Design the base of a small indoor toy vehicle; 100,000 a year. Datum: rear axle centre, x forward, y left, z up. The floor is 14 mm below, and the base leans 3° nose down, its axes with it.

- Axle along y, 2.5 mm right and 3 mm left; 28 mm wheels at y ±24; 18.6 mm gear with its teeth at y 13.4–16.2 and its hub at y 11–16.7.
- Gear pin 1.5 x 10 mm with a 16.6 mm gear: x 6.8, z 9, y 8.4–18.4.
- Motor 20.1 x 15.1 x 25 mm, end bosses 6.15 and 10 mm: x 12.8, z 17, front face y 7.2.
- Gearbox cover over motor and gears: meets the base at z 17, screws (−4.6, ±7), (31, 0).
- Vertical 3 mm kingpin at x 93; its 12 mm wheel trails 7 mm and swings 30° to the left.
- Three AAA cells from x 27, loaded from below; 1.5 mm door with a screw at x 22 and two tabs at its front end.
- Board 26 x 32 mm: x 48, z 20.5.
- Slide switch: x −19, screws 15 mm apart.
- Tail neck 5 mm: x −30, z 6.
- Body screws: (−22.5, ±15.5, 16), (67, 0, 31).

Loads: 50 N on either rear wheel, 32 N at the front.

Nearly every neighbour needs a seat at a fixed place, so one moulding should form them all. I choose injection-moulded ABS with a 1.4 mm floor, parted at the rim.

The axle runs in closed eyes 2.9 mm long, so no cover carries the load. With 50 N on one wheel, the eye beside it takes 57 N, and 57 / (2.5 x 2.9) is about 8 MPa. Two slides core them. Motor and gear pin lie in seats open at the top, so they drop in.

The axle gear hangs lower than the floor of the tub. A local trough with a 1.3 mm wall clears its teeth and stays 2.8 mm above the ground; lowering the whole belly would waste that clearance.

The kingpin gets a socket 11.7 mm long, which resists the tilt from the trailing wheel. Below it, a fan-shaped well follows the swing, with a 3 mm stop at each end. The battery bay opens downward, and its roof carries the board's post and the front body screw.

CAD program (CadQuery, mm):

```python
"""Chassis."""

import math
import cadquery as cq

WALL = 1.4
DRAFT = 0.6  # degrees, on ribs, bosses and pockets
SHORT_SCREW = 5
PILOT_D, SWITCH_PILOT_D, PILOT_DEPTH, CLEAR_D, HEAD_ROOM_D, BOSS_D = 1.8, 1.6, 5.4, 2.5, 4.9, 4.6
DOOR_PILOT_DEPTH = 7.2
SLEEVE_D, SPIGOT = 7.4, 1.2  # a sleeve takes a screw's head, and its rim centres the boss
LEAD_IN = 0.3
KEEL = -8
RIM = 2  # the top of the tub
TAIL_Z = 6
SADDLE_X = -30
TAIL_NECK_D = 5
TAIL_FLANGE = 8
BELLY = -5.3
FLOOR = BELLY + WALL
TUB_RIM = [(-35, 0), (-34, 12), (-26, 26), (-10, 32.5), (15, 32), (40, 27), (62, 24.5), (80, 22), (93, 15), (103, 8), (107, 0)]
TUB_BELLY = [(-28, 0), (-27.5, 10), (-23, 20), (-10, 24), (15, 24), (40, 22), (62, 21), (79, 19.8), (90, 13), (97, 6.5), (99, 0)]
TUB_BAND = 1
WELL_HALF = 16
AXLE_D = 2.5
AXLE_NECK_D = 3
RUN = 0.2
BEARING_Y, BEARING_D = (17.1, 20), 6.4  # greased; the eyes bear 0.1 MPa at 0.1 m/s
PIN_D = 1.5
MODULE = 0.5
PINION_TEETH, CLUSTER_TEETH, CLUSTER_PINION_TEETH, AXLE_TEETH = 8, 32, 9, 36  # 16 to 1
TRAIN_RISE = 53  # slope of the line of centres, steep enough for each gear to drop into mesh
AXLE_GEAR_Y = (11, 13.4, 16.2, 16.7)
MOTOR_FLATS = 15.1
MOTOR_NOSE = (6.15, 1.7)
MOTOR_TAIL = (10, 2.3)
BOX_REAR, BOX_FRONT, BOX_HALF, BULKHEAD_Y, HOOD_REAR = -10.2, 25.4, 18, 7.4, 2.4  # inside of the gearbox
GEARS_FRONT = 17  # beside the motor the box ends here, which leaves room for an iron at the plus tag
PIN_SEAT_Y, PIN_PAD_HALF, PIN_SLOT_ANGLE = (8.3, 9.7, 17.1, 18.5), 2.8, 8
COVER_SCREWS = [(-4.6, -7), (-4.6, 7), (31, 0)]
SWIVEL_X = 93
LOCK = 30
FORK_HALF = 4.1
FORK_TOP = 4.7
THRUST_H = 0.6
KINGPIN_D = 3
SOCKET_TOP = 17
WELL_REAR, WELL_FRONT, WELL_PLAY, STOP_D, STOP_X = -13.8, 3.5, 1.2, 3, -8  # from the swivel
SWITCH_X = -19
SWITCH_Z = BELLY + 6.2
SWITCH_EARS = 15
SWITCH_THROW = 3
SWITCH_KNOB = 3
SHELL_SCREWS = [(-22.5, 15.5, 16), (-22.5, -15.5, 16), (67, 0, 31)]  # x, y, where boss and sleeve meet
RECEIVER_X = 48
RECEIVER_Z = 20.5
RECEIVER_SCREW, RECEIVER_PEG, PEG_D, REST_D = (1, 0), (3, -13), 2, 3.2  # on the board
RECEIVER_RESTS = [RECEIVER_PEG, (-10.5, -14.4), (-10.5, 14.4)]  # two lie by the sockets
CELLS, CELL_D, CELL_LENGTH, PITCH, TAG_OFF = 3, 10.3, 44.3, 11, 1.5  # IEC R03
BAY_X = 27
DOOR_T, DOOR_LAP, DOOR_PLAY, PLINTH, ROOF = 1.5, 0.6, 0.2, 2.4, 1.3
DOOR_SCREW_X = -5
DOOR_CUP_D = 7.2
DOOR_CUP_H = 3.5
TAB_W = 4
TAB_INSET = 4
CONTACT_T = 0.3
CONTACT_LOW = 3.4
DIMPLE_H = 0.7
TAG_W = 3.2
KEEPER_STEM, KEEPER_W, KEEPER_GAP, KEEPER_T = 1.2, 3.2, 0.5, 0.9
SPRING_FITTED = 4.2
cos, sin, tan = (lambda a, f=f: f(math.radians(a)) for f in (math.cos, math.sin, math.tan))
SECOND_CENTRES = MODULE * (AXLE_TEETH + CLUSTER_PINION_TEETH) / 2
FIRST_CENTRES = MODULE * (CLUSTER_TEETH + PINION_TEETH) / 2
CLUSTER_X, CLUSTER_Z = SECOND_CENTRES * cos(TRAIN_RISE), SECOND_CENTRES * sin(TRAIN_RISE)
MOTOR_X, MOTOR_Z = CLUSTER_X + FIRST_CENTRES * cos(TRAIN_RISE), CLUSTER_Z + FIRST_CENTRES * sin(TRAIN_RISE)
TROUGH_R = MODULE * (AXLE_TEETH + 2) / 2 + 0.4 + ROOF
HOOD_TOP = MOTOR_Z + MOTOR_FLATS / 2 + 0.15
WELL_TOP = FORK_TOP + THRUST_H
SOCKET_D = KINGPIN_D + RUN
BAY_LENGTH = CELL_LENGTH + SPRING_FITTED + DIMPLE_H + 2 * CONTACT_T
BAY_HALF = CELLS * PITCH / 2
CEILING = DOOR_T + 0.6 + CELL_D
MOUSE_BAY = (BAY_X, 0, BELLY)
# The rows of cells that each contact meets, at the screw end (0) and at the tab end (1).
CONTACT_ROWS = [(0, (2,)), (1, (0,)), (0, (0, 1)), (1, (1, 2))]


def row_y(row):
    return (row - (CELLS - 1) / 2) * PITCH


def rounded_outline(points, z, r=0, grow=0):
    """A counterclockwise polygon at z with its corners rounded by r, then offset outward by grow."""
    points = [cq.Vector(x, y, z) for x, y in points]
    up = cq.Vector(0, 0, 1)
    corners = []
    for k, p in enumerate(points):
        before = (p - points[k - 1]).normalized()
        after = (points[(k + 1) % len(points)] - p).normalized()
        n0, n1 = before.cross(up), after.cross(up)
        mitre = (n0 + n1) * (1 / (1 + n0.dot(n1)))
        if r:
            turn = math.copysign(r, before.cross(after).z)  # negative in an inside corner
            centre = p - mitre * turn
            corners.append([centre + n * (turn + grow) for n in (n0, (n0 + n1).normalized(), n1)])
        else:
            corners.append(p + mitre * grow)
    if not r:
        return cq.Wire.makePolygon(corners, close=True)
    edges = []
    for arc, following in zip(corners, corners[1:] + corners[:1]):
        edges += [cq.Edge.makeThreePointArc(*arc), cq.Edge.makeLine(arc[2], following[0])]
    return cq.Wire.assembleEdges(edges)


def drafted(points, z, height, angle, r=0, grow=0):
    """Extrudes a level outline along z; its walls lean in by the angle."""
    base = rounded_outline(points, z, r, grow)
    if not angle:
        return cq.Workplane(obj=cq.Solid.extrudeLinear(base, [], cq.Vector(0, 0, height)))
    end = rounded_outline(points, z + height, r, grow - abs(height) * tan(angle))
    return cq.Workplane(obj=cq.Solid.makeLoft([base, end], True))


def drafted_block(x0, x1, y0, y1, root, tip, r=0, draft=DRAFT):
    """A block that has its sizes at the tip and grows toward its root."""
    (x0, x1), (y0, y1) = sorted((x0, x1)), sorted((y0, y1))
    return drafted([(x0, y0), (x1, y0), (x1, y1), (x0, y1)], tip, root - tip, -draft, r)


def drafted_post(x, y, d, root, tip, draft=DRAFT):
    """A round post that has its diameter at the tip and grows toward its root."""
    height, foot, way = abs(tip - root), cq.Vector(x, y, root), cq.Vector(0, 0, math.copysign(1, tip - root))
    if draft:
        return cq.Workplane(obj=cq.Solid.makeCone(d / 2 + height * tan(draft), d / 2, height, foot, way))
    return cq.Workplane(obj=cq.Solid.makeCylinder(d / 2, height, foot, way))


def bore(x, y, d, mouth, floor, draft=0):
    """A cored hole with a lead-in at its mouth; with draft it has its diameter at the floor."""
    lead_in = drafted_post(x, y, d, mouth, mouth + math.copysign(LEAD_IN, floor - mouth), draft=35)
    return drafted_post(x, y, d, mouth, floor, draft=draft).union(lead_in)


def pilot(x, y, mouth, depth, d=PILOT_D):
    """The tapered hole for a tapping screw, of full size half way down."""
    return bore(x, y, d - abs(depth) * tan(DRAFT), mouth, mouth + depth, DRAFT)


def cradle(x, z, d, y0, y1, top, draft=DRAFT):
    """A seat for a shaft along y, open toward top."""
    way = math.copysign(1, top - z)
    mouth = d / 2 + abs(top - z) * tan(draft)
    return (
        cq.Workplane("XZ", origin=(0, y0, 0))
        .moveTo(x - d / 2, z)
        .lineTo(x - mouth, top)
        .lineTo(x + mouth, top)
        .lineTo(x + d / 2, z)
        .threePointArc((x, z - way * d / 2), (x - d / 2, z))
        .close()
        .extrude(y0 - y1)
    )


def turned(points):
    """Revolves an outline of (radius, y) about the y axis."""
    solid = cq.Workplane("XZ").polyline(points).close().revolve(360, (0, 0), (0, 1))
    return solid.rotate((0, 0, 0), (1, 0, 0), -90)


def sleeve(body, x, y, outside, meet, clip):
    """A hollow pillar that takes a screw from outside; the other shell's boss stands in its rim."""
    return (
        body.union(drafted_post(x, y, SLEEVE_D, outside, meet + SPIGOT).intersect(clip))
        .cut(drafted_post(x, y, HEAD_ROOM_D, outside - 1, meet - WALL))
        .cut(drafted_post(x, y, BOSS_D + 0.25, meet + SPIGOT, meet, draft=12))
        .cut(drafted_post(x, y, CLEAR_D, meet - WALL, meet, draft=0))
    )


def slab(z0, z1):
    return drafted_block(-60, 130, -60, 130, z0, z1, draft=0)


def between(y0, y1):
    return drafted_block(-60, 130, y0, y1, KEEL - 2, 70, draft=0)


def tab_windows():
    places = [side * (BAY_HALF - TAB_INSET) for side in (-1, 1)]
    return [drafted_block(BAY_LENGTH - 0.5, BAY_LENGTH + PLINTH + 0.05, y - TAB_W / 2 - DOOR_PLAY, y + TAB_W / 2 + DOOR_PLAY, 0, CONTACT_LOW - 0.1, draft=0) for y in places]


def tag_windows():
    tags = [(end, row_y(rows[0]) + (1 - 2 * end) * TAG_OFF) for end, rows in CONTACT_ROWS if len(rows) == 1]
    return [drafted_block(end * BAY_LENGTH, end * BAY_LENGTH + (1 - 2 * end) * 1.8, y - TAG_W / 2 - 0.4, y + TAG_W / 2 + 0.4, CEILING, CEILING + ROOF + 0.1, draft=0) for end, y in tags]


def bay_housing():
    length, half = BAY_LENGTH, BAY_HALF
    return [
        drafted_block(-WALL, length + WALL, -half - WALL, half + WALL, 0, CEILING + ROOF, r=1),
        drafted_block(-PLINTH, length + PLINTH, -half - PLINTH, half + PLINTH, 0, DOOR_T + ROOF, r=1.5, draft=0),
        drafted_post(DOOR_SCREW_X, 0, DOOR_CUP_D + 2 * DOOR_PLAY + 2 * ROOF, 0, DOOR_CUP_H + ROOF),
        drafted_post(DOOR_SCREW_X, 0, BOSS_D, DOOR_CUP_H, DOOR_CUP_H + DOOR_PILOT_DEPTH + 1.1),
    ]


def bay_room():
    length, half, lap = BAY_LENGTH, BAY_HALF, DOOR_LAP + DOOR_PLAY
    cup = DOOR_CUP_D + 2 * DOOR_PLAY
    return [
        drafted_block(0, length, -half, half, 0, CEILING),
        drafted_block(-lap, length + lap, -half - lap, half + lap, 0, DOOR_T, r=0.7, draft=0),
        drafted_block(DOOR_SCREW_X, 0, -cup / 2 + 0.1, cup / 2 - 0.1, 0, DOOR_T, draft=0),
        drafted_post(DOOR_SCREW_X, 0, cup, 0, DOOR_CUP_H),
        pilot(DOOR_SCREW_X, 0, DOOR_CUP_H, DOOR_PILOT_DEPTH),
        *tab_windows(),
        *tag_windows(),
    ]


def bay_ribs():
    length, half, top = BAY_LENGTH, BAY_HALF, CEILING
    ribs = []
    for row in range(1, CELLS):  # dividers
        y = row_y(row - 0.5)
        ribs.append(drafted_block(8, length - 8, y - 0.55, y + 0.55, top, top - 0.28 * CELL_D))
    for end in (0, 1):  # T-ribs that keep the contacts' edges
        x, way = end * length, 1 - 2 * end
        for edge in sorted({e for at, rows in CONTACT_ROWS if at == end for e in (rows[0] - 0.5, rows[-1] + 0.5)}):
            y = row_y(edge)
            ribs.append(drafted_block(x - way * 0.3, x + way * (KEEPER_GAP + 0.3), y - KEEPER_STEM / 2, y + KEEPER_STEM / 2, top, CONTACT_LOW))
            ribs.append(drafted_block(x + way * KEEPER_GAP, x + way * (KEEPER_GAP + KEEPER_T), max(y - KEEPER_W / 2, -half - 0.5), min(y + KEEPER_W / 2, half + 0.5), top, CONTACT_LOW))
    return ribs


def tub_outline(half, z, inset=0):
    corners = [cq.Vector(x, y, z) for x, y in half] + [cq.Vector(x, -y, z) for x, y in half[-2:0:-1]]
    points = []
    for k, p in enumerate(corners):
        along = (corners[(k + 1) % len(corners)] - p).normalized() + (p - corners[k - 1]).normalized()
        points.append(p + along.cross(cq.Vector(0, 0, 1)).normalized() * inset)
    ring = [points[-1], *points, *points[:2]]

    def handle(a, b, c, span):
        return ((b - a).normalized() + (c - b).normalized()).normalized() * (span.Length / 3)

    return cq.Wire.assembleEdges(
        [cq.Edge.makeBezier([b, b + handle(a, b, c, c - b), c - handle(b, c, d, c - b), c]) for a, b, c, d in zip(ring, ring[1:], ring[2:], ring[3:])]
    )


def tub():
    return cq.Workplane(obj=cq.Solid.makeLoft([tub_outline(TUB_BELLY, BELLY), tub_outline(TUB_RIM, RIM - TUB_BAND), tub_outline(TUB_RIM, RIM)], True))


def tub_room(share=1):
    """What lies inside that share of the tub's wall."""
    return cq.Workplane(obj=cq.Solid.makeLoft([tub_outline(TUB_BELLY, BELLY + share * WALL, share * 0.9), tub_outline(TUB_RIM, RIM, share * WALL)], True))


def gear_trough(inset):
    """The bulge in the belly round the axle gear."""
    r, y0, y1 = TROUGH_R - inset, AXLE_GEAR_Y[1] - 2.1 + inset, AXLE_GEAR_Y[2] + 1.9 - inset
    return turned([(0, y0 - 0.2), (r, y0), (r, y1), (0, y1 + 0.2)]).intersect(slab(-20, FLOOR - 0.2 + inset))


def axle_eyes():
    """The bores of the right and the left bearing. The left one has a lead-in; the axle's thin tip finds the right one."""
    inner, outer, right, left = BEARING_Y[0] - 0.4, BEARING_Y[1], (AXLE_D + RUN) / 2, (AXLE_NECK_D + RUN) / 2
    outlines = [(0, -inner), (right, -inner), (right, -outer), (0, -outer)], [(0, inner), (left, inner), (left, outer - LEAD_IN), (left + LEAD_IN / 2, outer), (0, outer)]
    return [turned(outline) for outline in outlines]


def gearbox_plan(rear, out):
    """The gearbox's outline, that far outside its room: full length round the motor, shorter round the gears."""
    x0, x1, x2, y0, y1 = rear - out, BOX_FRONT + out, GEARS_FRONT + out, BOX_HALF + out, BULKHEAD_Y + out
    return [(x0, -y0), (x1, -y0), (x1, y1), (x2, y1), (x2, y0), (x0, y0)]


def switch_slot():
    half_x, half_y = SWITCH_KNOB / 2 + 0.3, (SWITCH_KNOB + SWITCH_THROW) / 2 + 0.3
    return drafted_block(SWITCH_X - half_x, SWITCH_X + half_x, -half_y, half_y, BELLY, FLOOR, draft=10)


def beside_fork(x, side, gap):
    """A point beside the fork: on its right (-1) as it stands straight, on its left (1) at full lock."""
    y, turn = side * (FORK_HALF + gap), -LOCK * (side > 0)
    return x * cos(turn) - y * sin(turn), x * sin(turn) + y * cos(turn)


def swivel_well(wall):
    """The fan that the fork sweeps, or the wall round it."""
    side = FORK_HALF + WELL_PLAY
    corners = [(WELL_REAR, -side), (WELL_FRONT, -side), beside_fork((WELL_FRONT - side * sin(LOCK)) / cos(LOCK), 1, WELL_PLAY), beside_fork(-12.5, 1, WELL_PLAY), (WELL_REAR, side + 0.5)]
    fan = drafted(corners, WELL_TOP + wall, BELLY + 0.2 * wall - WELL_TOP - wall, -DRAFT, r=2.5, grow=wall)
    return fan.translate((SWIVEL_X, 0, 0))


outer, roof = BOX_HALF + WALL, BELLY + CEILING + ROOF
chassis = tub().cut(tub_room())
keep = tub_room(0.4).union(slab(RIM, 60))

# gearbox and wheel wells
chassis = chassis.union(drafted(gearbox_plan(BOX_REAR, WALL), MOTOR_Z, BELLY + 0.3 - MOTOR_Z, -DRAFT, r=1.5))
for side in (-1, 1):
    well = drafted_block(-WELL_HALF - WALL, WELL_HALF + WALL, side * (BOX_HALF + 0.3), side * 40, BELLY + 0.3, RIM)
    chassis = chassis.union(well.intersect(tub_room(0.4)))
chassis = chassis.cut(drafted(gearbox_plan(BOX_REAR, 0), MOTOR_Z, FLOOR - MOTOR_Z, DRAFT, r=0.5))
for side in (-1, 1):
    chassis = chassis.cut(drafted_block(-WELL_HALF, WELL_HALF, side * (outer + (MOTOR_Z - RIM) * tan(DRAFT)), side * 45, BELLY, RIM))
chassis = chassis.union(gear_trough(0)).cut(gear_trough(ROOF))

# bulkhead, and seats for axle, cluster pin and motor
chassis = chassis.union(drafted_block(HOOD_REAR, GEARS_FRONT + 1, BULKHEAD_Y + 0.05, BULKHEAD_Y + 1.25, FLOOR, MOTOR_Z))
for y0, y1 in ((BULKHEAD_Y + 0.3, PIN_SEAT_Y[1]), (PIN_SEAT_Y[2], BOX_HALF + 0.5)):
    chassis = chassis.union(drafted_block(CLUSTER_X - PIN_PAD_HALF, CLUSTER_X + PIN_PAD_HALF, y0, y1, FLOOR, MOTOR_Z))
for side in (-1, 1):
    chassis = chassis.union(drafted_block(-BEARING_D / 2, BEARING_D / 2, side * BEARING_Y[0], side * (BOX_HALF + 0.5), FLOOR, BEARING_D / 2 + 1))
    boss = drafted_post(0, 0, BEARING_D, side * (outer - 0.5), side * BEARING_Y[1], draft=10)
    chassis = chassis.union(boss.rotate((0, 0, 0), (1, 0, 0), -90))
for eye in axle_eyes():
    chassis = chassis.cut(eye)
notch = cradle(CLUSTER_X, CLUSTER_Z, PIN_D + 0.04, BULKHEAD_Y - 1, outer + 1, MOTOR_Z + 1, PIN_SLOT_ANGLE)
notch = notch.intersect(between(PIN_SEAT_Y[0], PIN_SEAT_Y[3]).union(slab(CLUSTER_Z + PIN_D / 3, 30)))
chassis = (
    chassis.cut(notch)  # right through the walls, but for a stop at each end of the pin
    .cut(cradle(MOTOR_X, MOTOR_Z, MOTOR_NOSE[0] + 0.04, BULKHEAD_Y - 1, BULKHEAD_Y + 2, MOTOR_Z + 1))
    .cut(cradle(MOTOR_X, MOTOR_Z, MOTOR_TAIL[0] + 0.04, -outer - 1, 1 - BOX_HALF, MOTOR_Z + 1))
    .union(drafted_block(MOTOR_X - 6, BOX_FRONT + 0.5, -10.6, -9.4, FLOOR, 2 * MOTOR_Z - HOOD_TOP))
)

# battery bay and swivel well
for part in bay_housing():
    chassis = chassis.union(part.translate(MOUSE_BAY))
chassis = (
    chassis.union(swivel_well(WALL).intersect(keep))
    .union(drafted_post(SWIVEL_X, 0, SOCKET_D + 2 * WALL, WELL_TOP, SOCKET_TOP))
    .cut(swivel_well(0))
    .cut(bore(SWIVEL_X, 0, SOCKET_D, SOCKET_TOP, WELL_TOP, DRAFT))
)
for side in (-1, 1):
    x, y = beside_fork(STOP_X, side, STOP_D / 2)
    stop = drafted_post(SWIVEL_X + x, y, STOP_D, WELL_TOP + 0.5, WELL_TOP - 2.5, draft=0)
    chassis = chassis.union(stop.intersect(swivel_well(WALL / 2)))
for room in bay_room():
    chassis = chassis.cut(room.translate(MOUSE_BAY))
for rib in bay_ribs():
    chassis = chassis.union(rib.translate(MOUSE_BAY))

# posts for cover, receiver, switch and shell
for x, y, tip in [(*place, MOTOR_Z) for place in COVER_SCREWS] + [(RECEIVER_X + RECEIVER_SCREW[0], RECEIVER_SCREW[1], RECEIVER_Z)]:
    root, under = (roof, roof - ROOF) if x > BAY_X else (FLOOR, BELLY)
    chassis = (
        chassis.union(drafted_post(x, y, BOSS_D, root, tip))
        .cut(pilot(x, y, tip, -PILOT_DEPTH))
        .cut(drafted_post(x, y, BOSS_D - 2.2, under, tip - PILOT_DEPTH - WALL))
    )
for x, y in RECEIVER_RESTS:
    chassis = chassis.union(drafted_post(RECEIVER_X + x, y, REST_D, roof, RECEIVER_Z))
chassis = chassis.union(drafted_post(RECEIVER_X + RECEIVER_PEG[0], RECEIVER_PEG[1], PEG_D - 0.3, RECEIVER_Z, RECEIVER_Z + 2.2, draft=4))
for side in (-1, 1):
    y = side * SWITCH_EARS / 2
    chassis = chassis.union(drafted_post(SWITCH_X, y, BOSS_D, FLOOR, SWITCH_Z)).cut(pilot(SWITCH_X, y, SWITCH_Z, -SHORT_SCREW - 0.2, SWITCH_PILOT_D))
chassis = chassis.cut(switch_slot())
for x, y, meet in SHELL_SCREWS:
    chassis = sleeve(chassis, x, y, roof - ROOF + 0.5 if x > BAY_X else BELLY + 0.3, meet, keep)

# saddle for the tail's root
half = TAIL_FLANGE / 2 + 0.15
saddle = drafted_block(SADDLE_X - WALL + 0.2, SADDLE_X + 6, -half - WALL, half + WALL, BELLY + 0.3, TAIL_Z + 4)
neck = cradle(0, TAIL_Z, TAIL_NECK_D, -1, 2, TAIL_Z + 4).rotate((0, 0, 0), (0, 0, 1), 90).translate((SADDLE_X, 0, 0))
chassis = (
    chassis.union(saddle.intersect(keep))
    .cut(drafted_block(SADDLE_X + 0.15, SADDLE_X + 7, -half, half, TAIL_Z + 4, FLOOR + 2))
    .cut(neck)
)

result = chassis
```
